- Job: on each side of an exoskeleton's back frame, tie the pelvis beam to the waist beam, a shoulder stay and a rod, and carry the hip's reaction up from beside its pivot.
- Datum: the pelvis beam's front face; heights from the hip axis. All screws lie in one upright middle plane.
- Pelvis beam and upright: 6.6 mm holes at heights -17, 30, 50, 115 and 152, screwed from behind.
- Waist beam: upright face 81.65 mm ahead, M6 at 118 and 150.
- Stay: 12.7 mm square, foot at height 175, 56.35 mm ahead, M6 thread up its middle.
- Rod: 12 mm, upright, 21.65 mm ahead, lower end at height 167.
- Room: 10 mm either side of the middle plane. Below height 95, no more than 20 mm ahead of the beam, as a rail swings past.
- Load: 65 N m fore-and-aft bending, reversing.
- Two a year, indoors.

Everything lies in one plane, so this is a flat profile milled from 19.05 mm 6061 plate, with the edge holes drilled in a jig. The upper body is 73 mm high and reaches the waist beam. Below it a spur 19 mm deep runs down the pelvis beam, inside the 20 mm that the rail leaves, and tapers to 11 mm at its tip.

The spur's screws at -17 and 50 pass the moment as 65 / 0.067 = 0.97 kN. If the spur takes all of it, the section through the M6 hole at height 50 sees 65,000 / (13 × 19² / 6) = 83 MPa. That is well below the yield of 6061-T6, but the load reverses. The threaded hole about doubles the stress at its edge, to some 165 MPa, and 6061-T6 bears only about 97 MPa over 5 × 10⁸ reversals, so the spur as drawn can crack there in use. Before it is made, the plate must change to 4140 steel, quenched and tempered, of the same 19.05 mm: that bears about 400 MPa, and adds 0.7 kg to each block. A 7 mm radius eases the corner where spur meets body.

The stay's screw comes from below through an 11 mm counterbore, leaving 38 mm of block under its foot. The rod drops into a seat 8 mm deep. A slot 48 by 16 mm lightens the body. Two 6.6 mm cross holes stay free.

The part in FreeCAD (millimetres):

```python
"""Waist block."""

import math

import FreeCAD as App
import Part
from FreeCAD import Vector

FRAME_T = 6.35
CLEAR = {3: 3.4, 4: 4.5, 5: 5.5, 6: 6.6, 10: 11}  # clearance holes
PITCH = {3: 0.5, 4: 0.7, 5: 0.8, 6: 1, 8: 1.25, 10: 1.5}
COUNTERBORE = 11  # for an M6 cap screw
CORE = {3: 2.5, 4: 3.3, 5: 4.2, 6: 5, 10: 8.5}  # tap drills
BACK_X = 176
FRONT_X = BACK_X - FRAME_T
ROD_L = 50
STAY = 12.7
STAY_X = FRONT_X - ROD_L - STAY / 2
BLOCK_X, BLOCK_Z, BLOCK_T = 88, (102, 175), 19.05
BLOCK_REAR, BLOCK_FRONT, STAY_GRIP = (115, 152), (118, 150), 38  # screw heights; block under the stay's screw
SPUR_DEEP, SPUR_TIP, SPUR_Z, SPUR_SCREWS, SPUR_THREAD = 19, 11, (-25, 24), (-17, 50), 13  # the block's spur down the pelvis beam: its tip, and where it tapers
GUIDE_D = 12
GUIDE_X = 148
GUIDE_SEAT = 8
BUNDLE_Z = 30
X = Vector(1, 0, 0)
Y = Vector(0, 1, 0)


def sin(degrees):
    return math.sin(math.radians(degrees))


def cos(degrees):
    return math.cos(math.radians(degrees))


def polar(r, angle, centre=(0, 0)):
    return Vector(centre[0] + r * cos(angle), centre[1] + r * sin(angle), 0)


def outline(*discs):
    """An outline drawn anticlockwise round discs (x, y, radius); a negative radius is an inside corner."""
    sides = []
    for (x0, y0, r0), (x1, y1, r1) in zip(discs, discs[1:] + discs[:1]):
        sides.append(math.degrees(math.atan2(y1 - y0, x1 - x0) + math.asin((r0 - r1) / math.hypot(x1 - x0, y1 - y0))) - 90)
    edges = []
    for k, (x, y, r) in enumerate(discs):
        x1, y1, r1 = discs[(k + 1) % len(discs)]
        sweep = (sides[k] - sides[k - 1]) % 360 - 360 * (r < 0)
        edges.append(Part.Arc(*[polar(r, sides[k - 1] + sweep * f, (x, y)) for f in (0, 0.5, 1)]).toShape())
        edges.append(Part.LineSegment(polar(r, sides[k], (x, y)), polar(r1, sides[k], (x1, y1))).toShape())
    return Part.Face(Part.Wire(edges))


def through(d, points):
    return [Part.makeCylinder(d / 2, 2 * BLOCK_T, Vector(x, y, -BLOCK_T)) for x, y in points]


def blind(d, depth, points, outward):
    return [Part.makeCylinder(d / 2, depth, Vector(x, y, 0), -outward) for x, y in points]


def tapped(size, depth, points, outward):
    return blind(size, depth, points, outward) + blind(CORE[size], depth + 3 * PITCH[size], points, outward)


def make_waist_block():
    """x runs rearward, with the pelvis beam's front face at x = 169.65; y is the height from the hip axis; z runs across the back from the middle plane. Its spur runs down the pelvis beam behind the rail, and takes the hip's torque from beside the pivot."""
    (low, top), middle, (tip, taper), r, root = BLOCK_Z, sum(BLOCK_Z) / 2, SPUR_Z, 3, 7
    spur = FRONT_X - SPUR_DEEP
    profile = outline((FRONT_X - r, tip + r, r), (FRONT_X - r, top - r, r), (BLOCK_X + r, top - r, r), (BLOCK_X + r, low + r, r),
                      (spur - root, low - root, -root), (spur + root, taper, root), (FRONT_X - SPUR_TIP + r, tip + r, r))
    block = profile.extrude(Vector(0, 0, BLOCK_T)).translated(Vector(0, 0, -BLOCK_T / 2))
    slot = outline((135, middle - 3 + 16, 8), (135, middle - 3 - 16, 8))
    cuts = [slot.extrude(Vector(0, 0, 2 * BLOCK_T)).translated(Vector(0, 0, -BLOCK_T))]
    cuts += through(CLEAR[6], [(99, middle - 4), (99, top - 10)])
    cuts += tapped(6, SPUR_THREAD, [(FRONT_X, z) for z in (*BLOCK_REAR, SPUR_SCREWS[1], BUNDLE_Z)], X)
    cuts += blind(6, SPUR_DEEP, [(FRONT_X, SPUR_SCREWS[0])], X)
    cuts += tapped(6, 13, [(BLOCK_X, z) for z in BLOCK_FRONT], -X)
    cuts += blind(CLEAR[6], STAY_GRIP, [(STAY_X, top)], Y)
    cuts += blind(COUNTERBORE, top - low - STAY_GRIP, [(STAY_X, low)], -Y)
    cuts += blind(GUIDE_D, GUIDE_SEAT, [(GUIDE_X, top)], Y)
    for tool in cuts:
        block = block.cut(tool)
    return block.removeSplitter()


result = make_waist_block()
Part.show(result)
```
